- Body of a stabilised camera under a drone; it tilts from 45° up to 120° down. 150 a year.
- Datum: where the tilt axis (y) meets the roll axis (x). The camera looks toward −x.
- Tilt motor: 40 mm face at y 40, three M2.5 on a 26 circle, cable through its 12 mm bore. 0.2 N m, 0.4 peak.
- Camera module, 290 g: 54 × 59 × 36 mm, at x −22 to 32 and z −18 to 18, goes in from −y. A 28 × 48 mm foot under it stands on z −31 with M3 threads at (0, ±15). Two 24 mm lenses end at x −37, centred at y −20 and 11 on z 0.
- Each lens looks through a bonded 25 × 2 disc, one glass and one germanium.
- The side at −y is closed by a screwed cover whose inner face is at y −38.
- A yoke leaves a swing radius of 55 mm about the tilt axis; straight behind the axis, a cable comes in to about 47 mm.
- Smoke, ash and dew.

The shell must be light, because the tilt motor has only 0.2 N m, and it combines a deep cavity with bosses on several faces. Sintered PA12 gives that without tooling.

It is a box 80 × 66 mm with 14 mm corners and 2 mm walls. The rounded corners swing at 46 mm, just inside the cable. The window rims swing at about 48 and never reach it. The end on the motor is 4 mm thick, where the torque enters; its screws go in from inside, before the camera.

Two 30 mm rims stand 6 mm out of the front. Each has a 25.3 mm seat, 3 mm deep, so a 2 mm disc lies 1 mm below the edge and is shielded from knocks. The opening behind is 22 mm, which leaves a ledge for the glue.

Four 8 mm bosses, 10 mm deep, take the cover's tapping screws close to the corners.

Smoke, ash and dew would foul the lenses and the windows' inner faces through two gaps: the 12 mm bore round the thin cable, and the 2 mm rim if the cover lay dry on it. Neutral silicone closes both. Before the camera goes in, the cable is drawn through to the length that the camera's plug needs, and a slit disc of closed-cell foam, 13 mm across and 3 mm thick, is pressed round it into the bore, flush with the inside of the shell's 4 mm end. The foam so ends 1 mm short of the motor. Silicone goes over it from inside, and in between the wires. None may run on into the motor's own bore, where it would glue the rotor to the stator. The cover is set on a bead of the same silicone, laid along the rim and round the four screw holes; a blade parts it if the camera has to come out.

The part in CadQuery (millimetres):

```python
"""Camera shell."""

import cadquery as cq

CLEAR = {2.5: 2.9, 3: 3.4}
SMALL_PILOT = 1.7
SERVO_BORE = 12
TILT_Y = 40
CAMERA_L, CAMERA_H, CAMERA_WALL = 80, 66, 2
CAMERA_SCREWS = [(32, 25), (-32, 25), (-32, -25), (32, -25)]
CORE_SCREWS = [(0, -15), (0, 15)]
LENSES = [(-20, 0), (11, 0)]

front, rim = -CAMERA_L / 2, CAMERA_WALL - TILT_Y

part = (
    cq.Workplane("XZ", origin=(0, TILT_Y, 0))
    .rect(CAMERA_L, CAMERA_H)
    .extrude(TILT_Y - rim)
    .edges("|Y")
    .fillet(14)
    .faces(">Y")
    .edges()
    .fillet(4)
)

# the cover is set on the rim in silicone
cavity = (
    cq.Workplane("XZ", origin=(0, TILT_Y - 4, 0))
    .rect(CAMERA_L - 2 * CAMERA_WALL, CAMERA_H - 2 * CAMERA_WALL)
    .extrude(TILT_Y - 4 - rim)
    .edges("|Y")
    .fillet(14 - CAMERA_WALL)
)
part = part.cut(cavity)

cover_screws = cq.Workplane("XZ", origin=(0, rim + 10, 0)).pushPoints(CAMERA_SCREWS)
part = part.union(cover_screws.circle(8 / 2).extrude(10))
part = part.cut(cover_screws.circle(SMALL_PILOT / 2).extrude(10))

lens_front = cq.Workplane("YZ", origin=(front - 6, 0, 0)).pushPoints(LENSES)
lens_seat = cq.Workplane("YZ", origin=(front - 3, 0, 0)).pushPoints(LENSES)
part = part.union(lens_front.circle(30 / 2).extrude(6))
part = part.cut(lens_front.circle(25.3 / 2).extrude(3))
part = part.cut(lens_seat.circle(22 / 2).extrude(3 + CAMERA_WALL))

# Screw holes and the cable way in the pad that lies on a gimbal motor's face.
# foam and silicone close the bore round the cable
motor = cq.Workplane("XZ", origin=(0, TILT_Y, 0))
part = part.cut(motor.circle(SERVO_BORE / 2).extrude(4))
part = part.cut(motor.polarArray(13, 60, 360, 3).circle(CLEAR[2.5] / 2).extrude(4))

part = part.cut(
    cq.Workplane("XY", origin=(0, 0, -CAMERA_H / 2))
    .pushPoints(CORE_SCREWS)
    .circle(CLEAR[3] / 2)
    .extrude(CAMERA_WALL)
)

result = part
```
